- Carries one quadcopter motor. The same part must serve all four corners.
- Datum: frame centre; this arm lies at +x, +y, the others mirror it. Motor axis (56.6, 44.5); arm line 36° from x.
- Motor: 15.7 mm base, M2 on 9 to 12 mm circles, shaft end below.
- Two plates clamp the root; their edge crosses 42.7 mm inboard of the motor. M2 screw at (18, 16.5), post at (10, 10), alternative post at (12.75, 12.75).
- The arm must pull outward past the post at (10, 10).
- A centre key has faces at x = 4.4 and y = 4.7, and a slanted one 4.4 mm inboard of the post with a 2 × 2 mm tongue toward it.
- Keep clear of a 3.5 mm part at (12.75, 22).
- A soft guard slides over the tip and latches with claws and a 0.6 mm peg.
- Loads upward: 3 N at the motor; 15 N, 9.5 mm beyond it.
- 4,800 a year.

One part for four corners means both faces must be alike, so that a turned-over arm becomes its mirror image. Routed sheet gives that directly. Phenolic laminate keeps a part that will be broken cheap.

The landing load sets the section. At the plates' edge, 7.8 × 3.5 mm with chamfered edges has a modulus of 15.7 mm³: 15 × 52.2 / 15.7 = 50 MPa, about half of a 100 MPa laminate.

The root has a 2.2 mm slot open inward, so the arm leaves without removing the post, and the key's tongue enters the same slot. Round holes take the outer screw and the alternative post.

Four radial slots cover motor circles from 9 to 12 mm around a 4.5 mm shaft hole. Outboard, the half-width grows from 6.35 to 7 mm for the guard's claws, and a triangular window catches its peg. The shank's swelling is bevelled at 45° on both faces.

CAD program (CadQuery, mm):

```python
"""Arm. Alike on both faces, so that it serves the other side turned over.
The origin is on the motor's axis, not at the frame's centre; x runs outward along the arm, 36° from the frame's x, and z = 0 is the underside."""

import math
import cadquery as cq

WHEELBASE = 144
DIAGONAL_ANGLE = 38.2
ARM_ANGLE = 36
MOTOR_X = WHEELBASE / 2 * math.cos(math.radians(DIAGONAL_ANGLE))
MOTOR_Y = WHEELBASE / 2 * math.sin(math.radians(DIAGONAL_ANGLE))
ARM_T = 3.5
EDGE_BREAK = 0.25
M2_CLEAR = 2.2
SMALL_PATTERN, LARGE_PATTERN = 20, 25.5  # standard M2 squares of flight controllers and video units
INNER_SCREW = (SMALL_PATTERN / 2, SMALL_PATTERN / 2)
BOARD_SCREW = (LARGE_PATTERN / 2, LARGE_PATTERN / 2)
OUTER_SCREW = (18, 16.5)
SHAFT_HOLE = 4.5
MOTOR_CIRCLES = (9, 12)  # standard M2 bolt circles of 1204 and 1404 motors
SHANK = [(-43, 3.9, 6), (-38.5, 3.85, 10), (-24, 4.55, 3), (-19.8, 3.55, 8), (-11.6, 3.4, 7), (-4.2, 8.9, 1.3), (-1, 6.35, 1.5), (0.8, 6.35, 1.5)]
HORN = [(4.6, -7, 2.5), (6.4, -6.4, 2), (15, 4.7, 1.2), (11.9, 6.8, 1.2), (8, 6.3, 2), (4.6, 7, 2.5)]
TIP_WINDOW_X = 8.6
TIP_WINDOW = [(4.2, 0, 0.8), (TIP_WINDOW_X, -2.8, 0.8), (TIP_WINDOW_X, 2.8, 0.8)]
BEVEL_FROM, BEVEL_TO = (-38.5, 3.7), (-19.5, 3.45)
BEVEL_DEPTH = 1.4
ROOT_X, ROOT_Y, ROOT_END = 4.5, 4.8, 4.3  # the faces that bear on the key, and the end's distance from the stack post
ROOT_HEEL = [(17, 21, 3), (ROOT_X, 13.2, 1.5)]  # in the frame's coordinates
ROOT_TOE = [(13.7, ROOT_Y, 1.5), (15.6, 6.9, 2), (22.8, 14.9, 6)]  # in the frame's coordinates


def profile(corners):
    """A closed polygon with a radius at each corner."""
    points = [cq.Vector(x, y) for x, y, _ in corners]
    sketch = cq.Workplane("XY")
    for k, (point, (_, _, r)) in enumerate(zip(points, corners)):
        back = (points[k - 1] - point).normalized()
        on = (points[(k + 1) % len(points)] - point).normalized()
        half = back.getAngle(on) / 2
        start = point + back * (r / math.tan(half))
        middle = point + (back + on).normalized() * (r * (1 / math.sin(half) - 1))
        end = point + on * (r / math.tan(half))
        sketch = sketch.lineTo(start.x, start.y) if k else sketch.moveTo(start.x, start.y)
        sketch = sketch.threePointArc((middle.x, middle.y), (end.x, end.y))
    return sketch.close()


UP = cq.Vector(0, 0, 1)
ALONG_ARM = (math.cos(math.radians(ARM_ANGLE)), math.sin(math.radians(ARM_ANGLE)), 0)
ARM_FRAME = cq.Plane((MOTOR_X, MOTOR_Y, 0), ALONG_ARM, (0, 0, 1))
NOTCH_FRAME = cq.Plane((*INNER_SCREW, 0), ALONG_ARM, (0, 0, 1))


def on_arm(x, y, *rest):
    p = ARM_FRAME.toLocalCoords(cq.Vector(x, y, 0))
    return (p.x, p.y, *rest)


def by_notch(along, aside, r):
    p = NOTCH_FRAME.toWorldCoords((along, aside))
    return (p.x, p.y, r)


def root_end(play, r):
    """Where the root's square end meets its two flanks, in the frame's coordinates."""
    c, s = math.cos(math.radians(ARM_ANGLE)), math.sin(math.radians(ARM_ANGLE))
    reach = INNER_SCREW[0] * c + INNER_SCREW[1] * s - ROOT_END - play
    x, y = ROOT_X - play, ROOT_Y - play
    return (x, (reach - x * c) / s, r), ((reach - y * s) / c, y, r)


def arm_outline():
    half = M2_CLEAR / 2
    heel, toe = root_end(0, 1)
    notch = [by_notch(-ROOT_END, half, 1), by_notch(half, half, half - 0.05), by_notch(half, -half, half - 0.05), by_notch(-ROOT_END, -half, 1)]
    root = [on_arm(*c) for c in (*ROOT_HEEL, heel, *notch, toe, *ROOT_TOE)]
    return [(x, -y, r) for x, y, r in SHANK[1:]] + HORN + SHANK[::-1] + root


# A routed plate on z = 0, with its rim chamfered on both faces.
plate = (
    profile(arm_outline())
    .extrude(ARM_T)
    .faces("|Z")
    .edges()
    .chamfer(EDGE_BREAK)
    .cut(profile(TIP_WINDOW).extrude(ARM_T))
)

holes = (
    cq.Workplane("XY")
    .pushPoints([on_arm(*BOARD_SCREW), on_arm(*OUTER_SCREW)])
    .circle(M2_CLEAR / 2)
    .extrude(ARM_T)
)
shaft_hole = cq.Workplane("XY").circle(SHAFT_HOLE / 2).extrude(ARM_T)
motor_slots = (
    cq.Workplane("XY")
    .polarArray(sum(MOTOR_CIRCLES) / 4, 45, 360, 4)
    .slot2D((MOTOR_CIRCLES[1] - MOTOR_CIRCLES[0]) / 2 + M2_CLEAR, M2_CLEAR)
    .extrude(ARM_T)
)

run = cq.Vector(*BEVEL_TO) - cq.Vector(*BEVEL_FROM)
section = cq.Plane(origin=(*BEVEL_FROM, 0), xDir=UP.cross(run), normal=run)
bevels = (
    cq.Workplane(section)
    .polyline([(0, 0), (BEVEL_DEPTH, 0), (BEVEL_DEPTH, BEVEL_DEPTH)])
    .close()
    .extrude(run.Length)
)
bevels = bevels.union(bevels.mirror("XY", (0, 0, ARM_T / 2)))
bevels = bevels.union(bevels.mirror("XZ"))

result = plate.cut(holes).cut(shaft_hole).cut(motor_slots).cut(bevels)
```
